Design the plate that holds the fan in a plug-in switch module and stops the module at home. Dimensions in mm from the module's front centre: x right, y inward, z up.

The fan's rear face is at y 53, bore 76.6, holes on a 71.5 square. Three take 4.8 thread-forming screws; the lower left passes a 4 mm light pipe, keyed by a flat 1.2 off its axis that faces right and 18° down. Leads run down the fan's left edge at z -27, in a notch 6 high and 3.5 deep.

The housing's tongues, 68 wide above and 52 below, have outsides at z ±41.4 and end at y 63.8. Rivets of 3.2 go in at y 59, x ±25.4 above, ±20 below, and through the right side at y 68.5, z -35.

The bay is 82.7 x 85.5; this part guides the right rear. A 6 mm tab on the bay's right wall meets it at y 54 with 100 N. Nothing may scrape.

One piece of 1.0 mm DC01 steel, stamped and zinc plated, does the holding, guiding and stopping. The 1.0 matters at the rivets: their countersinks are 0.72 deep, so the heads sit flush and still leave a land.

The flanges lie over the housing's tongues, 84.8 over their outsides, which leaves 0.35 to the bay above and below. Slots through the bends let the tongues pass. The lower flange runs on to y 74 and turns up at the right into an ear, whose outside at x 41.1 is the skid, 0.25 from the bay's wall.

The air opening is a 76 circle cut by flats 68 apart. A full circle would leave 2 mm of steel at the side where the tab strikes; the flats leave 6.

The light pipe's hole has a matching flat with 0.05 clearance. The lead notch, 8 high and 4.5 deep, stands 1 mm back from the fan's own all round, so the wires touch plastic, not a steel edge.

CAD program (CadQuery, mm):

```python
"""Fan plate."""

from math import atan2, degrees
import cadquery as cq

THIN = 0.8
THICK = 1.0
BEND_R = 0.5
THIN_BEND, THICK_BEND = THIN + BEND_R, THICK + BEND_R  # outside radii
SLIP = 0.3
SKID_X = 41.1
FAN = 80
FAN_DEPTH = 38
FAN_HOLES = 71.5
FAN_HOLE_D = 4.3
FAN_FRONT = 15
FAN_REAR = FAN_FRONT + FAN_DEPTH
CORNER = FAN_HOLES / 2
LEAD_Z = -27
LEAD_NOTCH = (7, 6)
WIDTH = 80
HEIGHT = 82.8
DECK_W = WIDTH - 2 * THIN_BEND
FLOOR_W = 69
TONGUES = {1: 68, -1: 52}
LAMP = (-36.5, -38)
PLATE_W, PLATE_H = DECK_W, HEIGHT + 2 * THICK
INLET_D, INLET_W = 76, 68  # with two flats
TOP_END = 64
REAR = 74
EAR_FRONT, EAR_TOP = 64, -23.5
RIVET_HOLE = 3.4
RIVET_HEAD = 5.9
RIVET_CONE = 120
RIVET_X, RIVET_Y, EAR_RIVET = {1: 25.4, -1: 20}, 59, (68.5, -35)
FAN_SCREW_D = 4.8
PIPE_FLAT = 1.2
PIPE_OFFSET = cq.Vector(LAMP[0] + CORNER, LAMP[1] + CORNER)
PIPE_TURN = degrees(atan2(PIPE_OFFSET.y, PIPE_OFFSET.x))
FAN_SCREWS = [(-CORNER, CORNER), (CORNER, CORNER), (CORNER, -CORNER)]  # the fourth corner takes the light pipe
TOP = PLATE_H / 2


def across(y):
    """The plane at depth y, with the module's x and z; its normal points out of the bay."""
    return cq.Workplane("XZ", origin=(0, y, 0))


def block(x, y, z):
    """A box between pairs of limits."""
    return cq.Workplane("XY", origin=(min(x), min(y), min(z))).box(
        *(max(v) - min(v) for v in (x, y, z)), centered=False
    )


plate = (
    cq.Workplane("YZ")
    .moveTo(TOP_END, TOP)
    .lineTo(FAN_REAR + THICK_BEND, TOP)
    .tangentArcPoint((-THICK_BEND, -THICK_BEND))
    .lineTo(FAN_REAR, -TOP + THICK_BEND)
    .tangentArcPoint((THICK_BEND, -THICK_BEND))
    .lineTo(REAR, -TOP)
    .lineTo(REAR, -TOP + THICK)
    .lineTo(FAN_REAR + THICK_BEND, -TOP + THICK)
    .tangentArcPoint((-BEND_R, BEND_R))
    .lineTo(FAN_REAR + THICK, TOP - THICK_BEND)
    .tangentArcPoint((BEND_R, BEND_R))
    .lineTo(TOP_END, TOP - THICK)
    .close()
    .extrude(PLATE_W / 2, both=True)
)

# wider at the fan's holes
face = across(FAN_REAR).rect(FAN, FAN).extrude(-THICK).edges("|Y").chamfer((FAN - PLATE_W) / 2)
plate = plate.union(face)

for way in (-1, 1):  # the floor is narrower than the face
    plate = plate.cut(block((way * FLOOR_W / 2, way * WIDTH), (FAN_REAR, REAR), (-TOP, -FAN / 2)))
plate = plate.cut(block((FLOOR_W / 2 - 1.2, WIDTH), (EAR_FRONT - 3, EAR_FRONT), (-TOP, 0)))  # the ear's relief

# the ear is the right rear skid
ear = (
    across(REAR)
    .moveTo(0, -TOP)
    .lineTo(SKID_X - THICK_BEND, -TOP)
    .tangentArcPoint((THICK_BEND, THICK_BEND))
    .lineTo(SKID_X, EAR_TOP)
    .lineTo(SKID_X - THICK, EAR_TOP)
    .lineTo(SKID_X - THICK, -TOP + THICK_BEND)
    .tangentArcPoint((-BEND_R, -BEND_R))
    .lineTo(0, -TOP + THICK)
    .close()
    .extrude(REAR - EAR_FRONT)
    .edges("|X and >Z")
    .fillet(1)
)
plate = plate.union(ear)

for level, tongue in TONGUES.items():  # slots through the bends for the housing's tongues
    plate = plate.cut(
        block(
            (-tongue / 2 - 0.5, tongue / 2 + 0.5),
            (FAN_REAR, FAN_REAR + THICK_BEND + 0.2),
            (level * (HEIGHT / 2 - THIN - 2 * SLIP), level * TOP),
        )
    )

inlet = (
    across(FAN_REAR)
    .circle(INLET_D / 2)
    .extrude(-THICK)
    .intersect(across(FAN_REAR).rect(INLET_W, FAN).extrude(-THICK))
)
screws = across(FAN_REAR).pushPoints(FAN_SCREWS).circle(FAN_SCREW_D / 2 + 0.1).extrude(-THICK)

# the flat in this hole keys the light pipe
pipe_plane = across(FAN_REAR).transformed(rotate=(0, 0, PIPE_TURN), offset=(-CORNER, -CORNER, 0)).plane
pipe_flat = (
    cq.Workplane(pipe_plane)
    .moveTo(0, PIPE_FLAT + 0.05 + THICK / 2)
    .rect(FAN_HOLE_D, THICK)
    .extrude(-THICK)
)
pipe = cq.Workplane(pipe_plane).circle(FAN_HOLE_D / 2).extrude(-THICK).cut(pipe_flat)

# wider than the fan's notch, so that the leads bear on plastic
leads = (
    across(FAN_REAR)
    .moveTo(-FAN / 2, LEAD_Z)
    .rect(*(size + 2 for size in LEAD_NOTCH))
    .extrude(-THICK)
    .edges("|Y")
    .fillet(1)
)
plate = plate.cut(inlet).cut(screws).cut(pipe).cut(leads)

for level, x in RIVET_X.items():
    deck = cq.Plane(origin=(0, RIVET_Y, level * TOP), xDir=(1, 0, 0), normal=(0, 0, level))
    plate = (
        plate.copyWorkplane(cq.Workplane(deck))
        .pushPoints([(-x, 0), (x, 0)])
        .cskHole(RIVET_HOLE, RIVET_HEAD, RIVET_CONE, depth=THICK)
    )
plate = (
    plate.copyWorkplane(cq.Workplane("YZ", origin=(SKID_X, 0, 0)))
    .pushPoints([EAR_RIVET])
    .cskHole(RIVET_HOLE, RIVET_HEAD, RIVET_CONE, depth=THICK)
)

result = plate
```
